- Closes the filling hole in the side of a liquid-filled compass bowl; opened rarely, aboard ship, with a plain screwdriver.
- Datum: outer face of the filler boss. A recess 13 mm across goes 4.6 mm deep; from its floor an M8 × 1 thread runs on for 10.4 mm to the liquid.
- A rubber washer, 8 × 12 × 2 mm, lies on the recess's floor and should end at 1.6 mm.
- A gimbal ring passes less than 3 mm outside the boss, so nothing may stand proud of its face.
- Water and alcohol at 0.1 bar inside, salt spray outside, -30 to +60 °C. Non-magnetic.
- 300 a year.

The pressure is trifling: 0.01 MPa over a 12 mm circle is about 1 N. What matters is an even squeeze on the washer and a head that stays inside the boss.

The plug is turned from free-cutting brass C360 and painted. Its head is 12 mm across, to cover the washer, and 3 mm thick. With the washer at 1.6 mm the head comes exactly flush with the boss, so the fitter can see when the 20% squeeze is reached.

The M8 × 1 stud is 9 mm long. It ends 3 mm short of the liquid end of the thread. A 1.5 mm relief under the head lies within the washer's thickness, so the full thread starts where the boss's thread does. The screwdriver slot is 1.2 mm wide and 1.5 mm deep, which leaves half the head under it. The rim and the stud's end are chamfered.

The part in FreeCAD (millimetres):

```python
"""Filler plug. z = 0 is the underside of its head; z points out of the bowl, and the boss's outer face is at z = 3."""

import FreeCAD as App
import Part
from FreeCAD import Vector

M8 = 8
PITCH = {M8: 1}
RELIEF = {M8: 1.5}
EDGE = 0.5  # chamfer on turned edges
PLUG_D = 12
PLUG_SLOT = (1.2, 1.5)
PLUG_H, PLUG_L = 3, 9


def stud(d, top, length):
    """A thread under a shoulder, with its relief and a chamfered end."""
    root, relief, end = d / 2 - 0.7 * PITCH[d], top - RELIEF[d], top - length
    profile = Part.makePolygon([
        Vector(0, 0, end),
        Vector(root, 0, end),
        Vector(d / 2, 0, end + 0.7 * PITCH[d]),
        Vector(d / 2, 0, relief),
        Vector(root, 0, relief),
        Vector(root, 0, top),
        Vector(0, 0, top),
        Vector(0, 0, end),
    ])
    return Part.Face(profile).revolve(Vector(0, 0, 0), Vector(0, 0, 1), 360)


slot_width, slot_depth = PLUG_SLOT

head = Part.makeCylinder(PLUG_D / 2, PLUG_H)
top_edges = [e for e in head.Edges if e.BoundBox.ZMin > PLUG_H - 0.01]
head = head.makeChamfer(EDGE, top_edges)

slot = Part.makeBox(
    2 * PLUG_D, slot_width, slot_depth,
    Vector(-PLUG_D, -slot_width / 2, PLUG_H - slot_depth),
)

result = head.fuse(stud(M8, 0, PLUG_L)).cut(slot).removeSplitter()
Part.show(result)
```
